Job: to line a toy quadcopter's rear duct, cover its rotor against fingertips and cap the foam tail.

All sizes in mm from the rotor's axis, z = 0 at the top of the neighbouring duct rims, tail toward +x.

- The propeller, 54.8 across, has its hub top at z 2.5 and its blades' upper edges at about z 1.7.
- The foam bore is 64.5 across, and the foam's top around it lies at z -1.2. Foam blocks beside it rise to z 1.3; from about x 21 the tail steps down to z -6.7 and ends near x 54.
- Frame lugs at (22.3, ±30.7, -13) take 1.7 screws from below. Over each, a hole of about 4 runs through the foam.
- The foam has a hole of about 2.3 at x 45.5, and nothing there to screw into.
- The pod, 18.5 in radius about z -7.6, ends over the duct's front edge. Its cover bears at (-37.3, 0, 10.1) with a 1.4 screw from above. The foam has a slot there, about 5.4 wide, down to z 3 and open toward the tail.
- Push on top: 3 N from a fingertip.
- Quantity: 100,000 a year.

The foam's top has three levels here, so the polypropylene skin, about 1.2 mm thick, steps with it: over the blocks, down to the tail, and up in an arch over the end of the pod. The lining reaches z -6 near the pod but z -9.5 at the tail, where the foam only begins at -6.7 and a shorter lining would end in the open. Above the skin it goes on as a collar, about 1.3 mm thick, up to z 2.5 from one side of the pod round to the other. If it stopped at the tail's skin, at z -5.5, the blade tips would lie bare there behind an opening about 40 mm wide and 11 mm high.

Two screws hold the part at the lugs. The tail has nothing to screw into, so a 2 mm peg, 3 mm long, locates its tip in the foam.

The cage is built on two wire rings and three spokes, with keels underneath for stiffness, and filled in with narrower wires. It stands 9.5 mm high at the axis and rises 5 degrees toward the pod, where its spine runs on into the cover's gusseted tab. At its low end the outer ring's keel is 5.4 mm above datum, about 4 mm over the blades. On three spokes alone I'd expect 3 N to use up all of that. Now the ring has a leg about every 4 mm. With polypropylene at 1,300 MPa and the feet held, three legs that share the push give 0.2 mm in their level part (7.7³ / (3 × 790)) and 1.4 mm through their slope (7.7² × 3.8 / 164), 1.6 mm in all. In the middle, eight spokes 30 long, 1 wide and 1.94 deep give 1.1 mm if their feet hold firm and 4.3 mm if these turn freely, and the hub lies 4.8 mm below. That is little to spare if the feet give, so this guard should be tested first. It all draws in one direction.

Two rings and three spokes alone wouldn't keep fingertips out: the middle would be open 18.8 mm across, and the rings would leave gaps of 10.6 mm. So two more rings, five more spokes and 26 short legs between the outer ring and the rim bring every opening over the rotor down to 4.8 mm or less.

This has a price. The collar and the added wires weigh about 1.5 g, behind the craft's middle, and the cage covers nearly 30% of the duct instead of 12%, which costs lift. The rear rotor's thrust should be measured with the guard on.

The model, in CadQuery:

```python
"""Rear guard. x = 0 is the craft's middle, 56.5 ahead of the rotor's axis."""

import cadquery as cq
from math import cos, radians, sin, sqrt, tan

ARM_X = 56.5
SPOKE_ANGLE = 126  # spokes and ears, each way from the line to the craft's middle
EAR_R = 38
LUG_Z = -13  # where a guard's boss meets the frame's lug
DRAFT = 1
WING_TOP = -1.2
WING_EDGE = -7.5
BORE_DRAFT = 0.7
HUMP_R = 18.5
HUMP_Z = -4.6
HUMP_SLOPE = 6.3
BLOCK, BLOCK_Z, TAIL_Z = [(79, 20.5), (90, 31.5), (81, 41.8), (56, 41.8), (47, 28)], 1.3, -6.7
SKIN = 1.2  # flanges and tail
DUCT_R, RIM_R, SKIRT_R, SKIRT_Z, TAIL_SKIRT_Z = 31, 34.8, 32.15, -6, -9.5
RINGS, WIRE_W, WIRE_H, SPOKE_W, SPINE_W, LEG_LEAN = (10, 21.8), 1.2, 1.3, 1.5, 3, 24
KEEL_H, RING_KEEL_W, SPOKE_KEEL_W = 0.9, 0.75, 1  # ribs under the wires
FILL_W, FILL_RINGS = 1, [(15.9, 1), (3.5, 2.2)]  # wires that keep fingertips out; rings: radius, width
FILL_SPOKES = (42, 84, 180, -84, -42)  # angles from the line to the craft's middle
FILL_LEGS = (10.5, 21, 31.5, 52.5, 63, 73.5, 94.5, 105, 115.5, 136.8, 147.6, 158.4, 169.2)  # each way, from the outer ring to the rim
COLLAR_D = 64.9  # the lining's outside where it stands above the skin, measured at TAIL_SKIRT_Z
REAR_CAGE = (9.5, 5, BLOCK_Z + SKIN, 0.7, SKIN)  # height, rise, foot, draft, root
REAR_RING_FLAT, KNEE_R, WIRE_R = 19.5, 3, 0.4
EAR_D = 5.4
BOSS_D = 3.6
PILOT_BIG = 1.35
PILOT_SMALL = 1.1
TAIL_PEG = (102, 0)
PEG_D = 2
PEG_L = 3
DIMPLE_D = 2.4
DIMPLE_H = 0.15
TAIL_TIP, TAIL_CORNER, TAIL_R = 114, (87.5, 31), 3
REAR_ARCH = (26.7, 29.5)
REACH = ARM_X - REAR_ARCH[1] + 0.8  # how far the cage runs toward the pod
COVER_WALL = 1.1
COVER_ENDS = (-22, 23.5)
COVER_W = 14
COVER_R = 5
SEAM = 0.15
COVER_SCREW = 19.2
COVER_SINK = 2
TAB_W = 3.6
TAB_BOSS_L = 4.2
GUSSET_W, GUSSET_DROP, GUSSET_RUN = 1.1, 2.5, 7.5  # under a guard's tab: its foot below the tab's seat, and its run out to the spine's keel


def both_sides(half):
    """A closed outline from its right half, which starts and ends on the centre line."""
    return half + [(x, -y) for x, y in half[-2:0:-1]]


def polar(r, angle):
    return r * cos(radians(angle)), r * sin(radians(angle))


def in_duct(shape):
    """Places a shape drawn in the rotor's own frame: the origin on its axis, +x toward the craft's middle."""
    return shape.rotate((0, 0, 0), (0, 0, 1), 180).translate((ARM_X, 0, 0))


def ears():
    return [(ARM_X - x, -y) for x, y in (polar(EAR_R, side * SPOKE_ANGLE) for side in (1, -1))]


def crest(x):
    """Height of the pod cover's top."""
    return HUMP_Z - x * tan(radians(HUMP_SLOPE)) + (HUMP_R + COVER_WALL) / cos(radians(HUMP_SLOPE))


def oblong(x0, x1, y0, y1, z0, z1, draft=0):
    """A block drawn from z0 up to z1, narrowing by the draft."""
    return (
        cq.Workplane("XY", origin=((x0 + x1) / 2, (y0 + y1) / 2, z0))
        .rect(x1 - x0, y1 - y0)
        .extrude(z1 - z0, taper=draft)
    )


def spun(shape, angle):
    return shape.rotate((0, 0, 0), (0, 0, 1), angle)


def turned(profile, x=0, y=0):
    """A profile of (radius, z) revolved about an upright axis."""
    return (
        cq.Workplane("XZ")
        .polyline(profile)
        .close()
        .revolve(360, (0, 0, 0), (0, 1, 0))
        .translate((x, y, 0))
    )


def post(x, y, z0, z1, d, draft=DRAFT):
    """A round boss or hole of diameter d at z0, narrowing toward z1."""
    return turned([(0, z0), (d / 2, z0), (d / 2 - abs(z1 - z0) * tan(radians(draft)), z1), (0, z1)], x, y)


def dimple(x, y, z):
    return post(x, y, z + 1, z - DIMPLE_H, DIMPLE_D)


def pilot(x, y, z0, z1, d, lead=0.3, draft=BORE_DRAFT):
    """A cored hole from z0 to z1, of diameter d half way down, with a lead-in at z0."""
    way, lean = (1 if z1 > z0 else -1), abs(z1 - z0) / 2 * tan(radians(draft))
    return turned([(0, z0), (d / 2 + lean + lead, z0), (d / 2 + lean, z0 + way * lead), (d / 2 - lean, z1), (0, z1)], x, y)


def across(points, width):
    """A side view (x, z) drawn evenly to both sides."""
    return cq.Workplane("XZ", origin=(0, width / 2, 0)).polyline(points).close().extrude(width)


def below(z, slope=0, x=0):
    """All under a plane that passes through (x, z) and rises toward +x."""
    rise = 200 * tan(radians(slope))
    return across([(x - 200, -80), (x + 200, -80), (x + 200, z + rise), (x - 200, z - rise)], 400)


def hump(r, x0, x1):
    """The pod's arch, which falls toward the tail."""
    slope = radians(HUMP_SLOPE)
    return (
        cq.Workplane(cq.Plane(origin=(0, 0, HUMP_Z), xDir=(0, 1, 0), normal=(cos(slope), 0, -sin(slope))))
        .workplane(offset=-50)
        .moveTo(*polar(r, 1))
        .threePointArc((0, r), polar(r, 179))
        .lineTo(-r - 0.25, -15)
        .lineTo(r + 0.25, -15)
        .close()
        .extrude(100)
        .intersect(oblong(x0, x1, -30, 30, WING_EDGE, 25, DRAFT))
    )


def rear_blocks(grow=0):
    plan = cq.Workplane("XY", origin=(0, 0, WING_EDGE)).polyline(BLOCK).close()
    if grow:
        plan = plan.offset2D(grow, "intersection")
    return plan.extrude(BLOCK_Z + grow - WING_EDGE, taper=4).mirror("XZ", union=True)


def tail_step(lift=0):
    """What is taken off the wing where the tail lies."""
    return across([(77 + lift, TAIL_Z + lift), (130, TAIL_Z + lift), (130, 10), (75 + lift, 10)], 66)


def dome(lift=0):
    """The room under a guard's cage, in the rotor's frame; with lift 1, the cage's outside."""
    height, rise, foot, draft, root = REAR_CAGE
    r = DUCT_R + lift * SPOKE_W
    start = [(0, foot - root), (r, foot - root)] if lift else [(0, -15), (r + (foot + 15) * tan(radians(draft)), -15)]
    return (
        turned([*start, (r, foot), (r - 22 * tan(radians(LEG_LEAN)), foot + 22), (0, foot + 22)])
        .intersect(below(height - (1 - lift) * WIRE_H, rise))
        .faces(">Z")
        .edges()
        .fillet(KNEE_R)
    )


def ring(r, width):
    return cq.Workplane("XY", origin=(0, 0, -5)).circle(r + width / 2).circle(r - width / 2).extrude(30)


def cage_rings(width):
    """The inner ring, and the outer one with its flat toward the pod."""
    outer = cq.Workplane("XY", origin=(0, 0, -5))
    for edge in (width / 2, -width / 2):
        r, x = RINGS[1] + edge, REAR_RING_FLAT + edge
        y = sqrt(r**2 - x**2)
        outer = outer.moveTo(x, y).threePointArc((-r, 0), (x, -y)).close()
    return outer.extrude(30).union(ring(RINGS[0], width))


def cage_keels():
    """Narrow ribs under the rings and spokes"""
    height, rise = REAR_CAGE[:2]
    keels = cage_rings(RING_KEEL_W)
    for angle, end in ((SPOKE_ANGLE, RIM_R), (-SPOKE_ANGLE, RIM_R), (0, REAR_RING_FLAT)):
        keels = keels.union(spun(oblong(RINGS[0], end, -SPOKE_KEEL_W / 2, SPOKE_KEEL_W / 2, -5, 25), angle))
    return keels.intersect(dome(0.5)).cut(below(height - WIRE_H - KEEL_H, rise))


def cage_wires():
    """Two rings and three spokes. The inboard spoke runs straight on to the pod; the outer ring is flattened there."""
    height, rise = REAR_CAGE[:2]
    pattern = cage_rings(WIRE_W).union(oblong(RINGS[0], REACH, -SPINE_W / 2, SPINE_W / 2, -5, 25))
    half = SPOKE_W / 2 + (height + 5) * tan(radians(BORE_DRAFT))
    for angle in (SPOKE_ANGLE, -SPOKE_ANGLE):
        pattern = pattern.union(spun(oblong(RINGS[0] - 0.2, RIM_R, -half, half, -5, 25, BORE_DRAFT), angle))
    slope = tan(radians(rise))
    spine = across([(x, height + x * slope - drop) for x, drop in ((RINGS[1], 0), (RIM_R, 0), (RIM_R, WIRE_H), (RINGS[1], WIRE_H))], 8)
    wires = (
        dome(1)
        .cut(dome())
        .cut(oblong(RINGS[1] + 1, RIM_R, -4, 4, -5, 25))
        .union(spine)
        .intersect(pattern)
    )
    top = wires.faces("%PLANE").filter(lambda face: face.normalAt().z > 0.9).sort(lambda face: face.Area())[-1]
    wires = top.edges().filter(lambda edge: edge.Length() > SPINE_W + 0.5).fillet(WIRE_R)
    return wires.union(cage_keels())


def cage_fill():
    """Rings, spokes and short legs that leave no opening over 5 mm."""
    height, rise = REAR_CAGE[:2]
    half = FILL_W / 2 + (height + 5) * tan(radians(BORE_DRAFT))
    middle = FILL_RINGS[-1][0]
    runs = [(angle, middle, RINGS[0]) for angle in (0, SPOKE_ANGLE, -SPOKE_ANGLE)]
    runs += [(angle, middle, RIM_R) for angle in FILL_SPOKES]
    for angle in FILL_LEGS:
        start = (REAR_RING_FLAT / cos(radians(angle)) if angle < 26 else RINGS[1]) - 0.2  # the outer ring is flat up to 26 degrees
        runs += [(side * angle, start, RIM_R) for side in (1, -1)]
    # stays free under the wires, which are as deep as the keels
    room = dome().intersect(below(height - WIRE_H - KEEL_H, rise))
    fill = ring(*FILL_RINGS[0]).union(ring(*FILL_RINGS[1]))
    for angle, start, end in runs:
        fill = fill.union(spun(oblong(start, end, -half, half, -5, 25, BORE_DRAFT), angle))
    return fill.cut(oblong(REACH, 40, -30, 30, -6, 26)).intersect(dome(0.8)).cut(room)


def skirt(bottom, top):
    """The duct's lining, in the rotor's frame."""
    lean = tan(radians(REAR_CAGE[3]))
    return turned([(DUCT_R, bottom), (SKIRT_R - (top - bottom) * lean, bottom), (SKIRT_R, top), (DUCT_R, top)]).cut(dome())


def ear_boss(x, y, top, bottom, depth=8.5):
    """Takes a 1.7 mm screw from below"""
    return post(x, y, top, bottom, BOSS_D + 0.1, BORE_DRAFT).cut(pilot(x, y, bottom, bottom + depth, PILOT_BIG))


def cover_room(grow=0):
    """The pod cover's plan, drawn through the guard's full height."""
    return (
        oblong(COVER_ENDS[0] - grow, COVER_ENDS[1] + grow, -COVER_W / 2 - grow, COVER_W / 2 + grow, -13, 26)
        .edges("|Z")
        .fillet(COVER_R + grow)
    )


def tab_seat():
    """Height at which the pod cover's rear boss bears on the guard's tab."""
    return crest(COVER_SCREW) - COVER_SINK - 0.9


def cover_tab():
    """A cranked tab with a boss for the pod cover's screw"""
    x, z = COVER_SCREW, tab_seat()
    web = COVER_ENDS[1] + SEAM
    return (
        across([(x, z), (web - 0.1, z), (web, crest(web) - 0.6), (web + 1, crest(web) - 0.6), (web + 0.9, z - 1), (x, z - 1)], TAB_W)
        .union(post(x, 0, z, z - TAB_BOSS_L, TAB_W + 0.2))
        .cut(pilot(x, 0, z, z - TAB_BOSS_L, PILOT_SMALL))
    )


def tab_gusset():
    """Runs the spine's keel on from the outer ring to a tab's boss, so that the tab bears a screwdriver's push"""
    z = tab_seat()
    boss, web = COVER_SCREW + PILOT_SMALL, COVER_ENDS[1] + SEAM + 0.5
    height, rise = REAR_CAGE[:2]
    knee, tip = [(ARM_X - r, height + r * tan(radians(rise))) for r in (ARM_X - web - GUSSET_RUN, REAR_RING_FLAT)]
    top = [(boss, z - 0.5), (web, z - 0.5), (web, crest(web) - 0.6), *[(at, h - WIRE_H / 2) for at, h in (knee, tip)]]
    foot = [*[(at, h - WIRE_H - KEEL_H) for at, h in (tip, knee)], (web, z - GUSSET_DROP), (boss, z - GUSSET_DROP)]
    half = GUSSET_W / 2
    thin = half - crest(web) * tan(radians(BORE_DRAFT))
    wedge = (
        cq.Workplane("YZ")
        .polyline([(-thin, 0), (thin, 0), (half, crest(web)), (-half, crest(web))])
        .close()
        .extrude(ARM_X)
    )
    return across(top + foot, TAB_W).intersect(wedge)


def rear_bed(lift=0):
    """The wing's top under the rear guard; with lift 1, the guard's own top."""
    return (
        oblong(10, 125, -50, 50, -15, WING_TOP + lift * SKIN)
        .cut(tail_step(lift * SKIN))
        .union(rear_blocks(lift * SKIN))
        .union(hump(HUMP_R + lift * COVER_WALL, 10, 37))
    )


def rear_plug():
    """The room in the rear duct, behind the pod's arch."""
    return in_duct(dome()).cut(across([(0, -20), (REAR_ARCH[1] - 0.3, -20), (REAR_ARCH[1] + 1.7, 20), (0, 20)], 80))


def make_rear_guard():
    tail = (
        cq.Workplane("XY", origin=(0, 0, TAIL_Z))
        .polyline(both_sides([(TAIL_TIP, 0), TAIL_CORNER, (80, 24), (80, 0)]))
        .close()
        .extrude(SKIN)
        .edges(">X")
        .fillet(TAIL_R)
    )
    plan = (
        cq.Workplane("XY", origin=(ARM_X, 0, -12))
        .circle(RIM_R)
        .extrude(37)
        .polarArray(EAR_R - 2.5, SPOKE_ANGLE - 180, 2 * (180 - SPOKE_ANGLE), 2)
        .slot2D(5 + EAR_D, EAR_D)
        .extrude(37)
        .cut(cq.Workplane("XY", origin=(ARM_X, 0, -13)).circle(DUCT_R).extrude(39))
        .cut(oblong(0, 40, 1.5 - HUMP_R, HUMP_R - 1.5, -13, 26))
        .union(oblong(*REAR_ARCH, -HUMP_R - 1, HUMP_R + 1, -12, 25))
        .union(oblong(COVER_ENDS[1] - COVER_R + 1.5, REAR_ARCH[1], -COVER_W / 2, COVER_W / 2, -12, 25))
        .cut(cover_room(SEAM))
    )
    # lining, deeper at the tail and open toward the pod
    lining = (
        in_duct(skirt(TAIL_SKIRT_Z, REAR_CAGE[2]))
        .intersect(rear_bed(1))
        .cut(across([(20, SKIRT_Z), (60, SKIRT_Z), (72, TAIL_SKIRT_Z - 0.5), (20, TAIL_SKIRT_Z - 0.5)], 80))
        .cut(oblong(0, 40, -HUMP_R - 2.5, HUMP_R + 2.5, -10, 15, 3))
    )
    guard = (
        rear_bed(1)
        .union(post(ARM_X, 0, TAIL_SKIRT_Z, REAR_CAGE[2], COLLAR_D, BORE_DRAFT))  # becomes the collar round the blade tips
        .intersect(plan)
        .union(tail)
        .cut(rear_bed())
        .cut(rear_plug())
        .union(lining)
        .union(in_duct(cage_wires()))
        .union(in_duct(cage_fill()))
    )
    for x, y in ears():
        guard = guard.union(ear_boss(x, y, BLOCK_Z, LUG_Z)).cut(dimple(x, y, BLOCK_Z + SKIN))
    return (
        guard.union(post(*TAIL_PEG, TAIL_Z, TAIL_Z - PEG_L, PEG_D))
        .union(cover_tab())
        .union(tab_gusset())
    )


result = make_rear_guard()
```
